Design the cover for the open side of a robot's elbow housing, on its right as it faces forward. It keeps dust and knocks off the motors, and fitters take it off to reach the plugs.

The seat is flat. From its lower front corner, with x rearward and y up, its corners lie at (0, 0), (265, 0), (354, 75), (355, 150), (291, 372) and (5, 372) mm. Fourteen M5 threads run 9 mm inside the edge, one at each corner and the rest evenly between: two along the bottom, one along the long rear slope, two along the top and three along the front. The opening starts 21 mm inside the edge.

A motor's round end, Ø80, sticks out at about (229, 99). It leans 16° forward and reaches 61 mm above the seat; leave at least 10 mm round it. Below this end, on the same axis, the motor widens to an eight-sided body, 127 mm across flats, which rises up to 32 mm above the seat. In front of the motor its cable loops up to about 40 mm above the seat, at about (138, 195). The cover must touch neither.

The cover carries no load but its own weight and an elbow leaned on it. Volume is 400 a year.

The motor's end needs depth toward the rear, while the front needs hardly any. I therefore slope the roof, from about 25 mm above the seat at the front to about 90 mm near the rear, and cut the rear lower corner off with a second facet. About 11 mm stays free round the motor's end. Its wider body comes within 6 mm of the lower rear wall, which is no nearer than the housing's own opening, and the cable keeps about 8 mm under the roof.

A deep, uneven shape like this would need many bends and seams in sheet, and 400 a year don't pay for a steel mould. Sand casting in A356 makes it in one piece over a core, with 4 mm walls that also take a knock.

The walls stand 17 mm inside the rim, so their inner faces line up with the housing's opening and the screw heads sit outside on a 5 mm flange. They draft 2° to leave the sand, and the outer edges are rounded by 6 mm. Only the flange is faced and drilled.

In a sharp corner between walls and flange the casting can tear as it cools, so a 3 mm radius runs round the foot of the walls. The screw heads stand 3.9 mm off the wall, so they clear it by 1 mm.

CAD program (CadQuery, mm):

```python
"""Elbow cover.

The seat is z = 0, and z points out of the housing. The origin is on the seat's front edge, 32 mm above its lower front corner; x runs forward and y up."""

import math
import cadquery as cq

CLEARANCE = {3: 3.4, 4: 4.5, 5: 5.5, 6: 6.6, 8: 9, 10: 11, 12: 13.5, 16: 17.5, 20: 24}


def corners(width, height, centre=(0, 0)):
    return [(centre[0] + i * width / 2, centre[1] + j * height / 2) for i, j in ((1, 1), (-1, 1), (-1, -1), (1, -1))]


def sides(outline):
    return list(zip(outline, outline[1:] + outline[:1]))


def clipped(outline, nx, ny, limit):
    """The part of a convex outline where nx * x + ny * y stays under the limit."""
    kept = []
    for a, b in sides(outline):
        over_a, over_b = nx * a[0] + ny * a[1] - limit, nx * b[0] + ny * b[1] - limit
        if over_a <= 0:
            kept.append(a)
        if over_a * over_b < 0:
            t = over_a / (over_a - over_b)
            kept.append((a[0] + t * (b[0] - a[0]), a[1] + t * (b[1] - a[1])))
    return kept


def outward(a, b):
    return ((b[1] - a[1]) / math.dist(a, b), (a[0] - b[0]) / math.dist(a, b))


def inset(outline, by):
    """A convex, anticlockwise outline drawn in all round."""
    result = outline
    for a, b in sides(outline):
        nx, ny = outward(a, b)
        result = clipped(result, nx, ny, nx * a[0] + ny * a[1] - by)
    return result


def spaced(outline, pitch):
    """Screw places: one at each corner, and evenly between."""
    return [(a[0] + (b[0] - a[0]) * k / n, a[1] + (b[1] - a[1]) * k / n) for a, b in sides(outline) for n in [max(round(math.dist(a, b) / pitch), 1)] for k in range(n)]


def seen_from(plane, point, normal):
    """A facet (point, normal) in the frame of a plane."""
    offset, normal = cq.Vector(point) - plane.origin, cq.Vector(normal)
    axes = (plane.xDir, plane.yDir, plane.zDir)
    return tuple(offset.dot(axis) for axis in axes), tuple(normal.dot(axis) for axis in axes)


def rim_of(plane, facets):
    """The outline that a body's facets (point, normal) leave on a plane."""
    outline = corners(4000, 4000)
    for point, normal in facets:
        (px, py, pz), (nx, ny, nz) = seen_from(plane, point, normal)
        outline = clipped(outline, nx, ny, nx * px + ny * py + nz * pz)
    return outline


RIM_SCREW_INSET = 9
HOOD_FLANGE, HOOD_INSET, HOOD_WALL, HOOD_DRAFT, HOOD_EDGE, HOOD_ROOT = 5, 17, 4, 2, 6, 3
ELBOW_FRONT = 150
ELBOW_SIDE = 72
ELBOW_FACETS = [((ELBOW_FRONT, 0, 0), (1, 0, 0)), ((0, 0, -32), (0, 0, -1)), ((0, 0, 340), (0, 0, 1)), ((0, ELBOW_SIDE, 0), (0, 1, 0)),
                ((-190, 0, 0), (-1, 0, 0)), ((-105, 0, -32), (-0.66, 0, -0.75))]
ELBOW_SIDE_PLANE = cq.Plane(origin=(ELBOW_FRONT, -247, 0), xDir=(0.96, -0.27, 0), normal=(-0.27, -0.96, 0.05))
ELBOW_REAR_OPENING = ((-190, 0, 118), (-0.96, 0, 0.28))
ELBOW_SIDE_RIM = rim_of(ELBOW_SIDE_PLANE, ELBOW_FACETS + [ELBOW_REAR_OPENING])
ELBOW_HOOD = [((0, -262, 0), (-0.05, -1, 0.06)), ((-115, -254, 70), (-0.6, -0.78, -0.15))]
ELBOW_COVER_SCREWS = spaced(inset(ELBOW_SIDE_RIM, RIM_SCREW_INSET), 90)


def faceted(facets, wall=0):
    """The convex body behind a list of facets (point, normal), each moved in by the wall."""
    body = cq.Workplane("XY").box(1000, 1000, 1000)
    for point, normal in facets:
        beyond = (
            cq.Workplane(cq.Plane(origin=point, normal=normal))
            .workplane(offset=-wall)
            .box(3000, 3000, 3000, centered=(True, True, False))
        )
        body = body.cut(beyond)
    return body


def hood_body(plane, rim, facets, wall):
    """The raised part of a faceted cover, in the frame of its rim: drafted walls, closed by the given facets."""
    lean = math.tan(math.radians(HOOD_DRAFT))
    walls = [((*a, 0), (*outward(a, b), lean)) for a, b in sides(inset(rim, HOOD_INSET))]
    roof = [seen_from(plane, point, normal) for point, normal in facets]
    core = faceted(walls + roof + [((0, 0, -HOOD_EDGE - 2), (0, 0, -1))], HOOD_EDGE)
    above = cq.Workplane("XY", origin=(0, 0, -1 if wall else 1)).box(1000, 1000, 1000, centered=(True, True, False))
    return core.shell(HOOD_EDGE - wall).union(core).intersect(above)


def hood_skin(plane, rim, facets):
    outline = cq.Sketch().polygon([*rim, rim[0]]).vertices().fillet(9)
    skin = (
        cq.Workplane("XY")
        .placeSketch(outline)
        .extrude(HOOD_FLANGE, taper=HOOD_DRAFT)
        .union(hood_body(plane, rim, facets, 0))
    )
    flange_top = skin.faces("|Z").faces(">Z").val()
    return skin.newObject(flange_top.innerWires()[0].Edges()).fillet(HOOD_ROOT)  # where the walls meet the flange


def hood(plane, rim, facets, screws):
    return (
        hood_skin(plane, rim, facets)
        .cut(hood_body(plane, rim, facets, HOOD_WALL))
        .cut(cq.Workplane("XY").pushPoints(screws).circle(CLEARANCE[5] / 2).extrude(HOOD_FLANGE))
    )


result = hood(ELBOW_SIDE_PLANE, ELBOW_SIDE_RIM, ELBOW_HOOD, ELBOW_COVER_SCREWS)
```
